A lifting platform travels 100 mm and must be located sideways within 0.2 mm each way by two posts fixed under it. Measure down from the platform's mounting face, which has four M12 threads on a 96 mm circle round a 25 mm hole. The post runs in a self-lubricating bush, 75 bore and 40 long, whose top is 37 below the face when the platform is down and 137 when it is up. Under the bush the tube is clear to 282 below the lowered face. An emergency stop can push one post sideways with 49 kN. Water and dust get in; the yearly need is 40.

The raised position governs, because the bush then ends 177 mm below the mounting face. The post is 200 long, so it still passes through the whole bush with 23 mm to spare.

Its diameter of 74.7 leaves 0.15 mm a side in the bush. Under the flange a small relief, 72.7 across, lets the grinding wheel run out, and that is the weakest section. Taking the lever to the bush's far end, 161 mm, gives 49,000 x 161 / 37,700 = 209 MPa, which heat-treated 42CrMo4 bears well.

Post, flange and pilot are turned in one piece. The flange is 120 x 16 with four 13.5 mm holes, and a 24.9 mm pilot centres it in the platform. The running surface is induction hardened, ground and hard chromed against wear and rust. A 4 mm chamfer at the foot finds the bush when the platform is lowered on.

The model, in CadQuery:

```python
"""Deck post."""

import cadquery as cq

GUIDE_D, GUIDE_L, GUIDE_FLANGE, GUIDE_FLANGE_T, GUIDE_PCD, GUIDE_PILOT = 74.7, 200, 120, 16, 96, (25, 10)
CLEAR = {3: 3.4, 4: 4.5, 5: 5.5, 6: 6.6, 8: 9, 10: 11, 12: 13.5, 16: 17.5, 20: 22}

d = GUIDE_D

# A flanged, piloted post, and the relief under its flange.
flange = (
    cq.Workplane("XY")
    .circle(GUIDE_FLANGE / 2)
    .extrude(-GUIDE_FLANGE_T)
    .edges("%CIRCLE")
    .chamfer(1)
    .faces(">Z")
    .workplane()
    .polarArray(GUIDE_PCD / 2, 45, 360, 4)
    .hole(CLEAR[12])
)

pilot = (
    cq.Workplane("XY")
    .circle((GUIDE_PILOT[0] - 0.1) / 2)
    .extrude(GUIDE_PILOT[1])
    .faces(">Z")
    .edges()
    .chamfer(1)
)

post = (
    cq.Workplane("XY")
    .workplane(offset=-GUIDE_L)
    .circle(d / 2)
    .extrude(GUIDE_L - GUIDE_FLANGE_T - 4)
    .faces("<Z")
    .edges()
    .chamfer(4)
)

relief = (
    cq.Workplane("XY")
    .workplane(offset=-GUIDE_FLANGE_T - 4)
    .circle((d - 2) / 2)
    .extrude(4)
)

result = post.union(relief).union(flange).union(pilot)
```
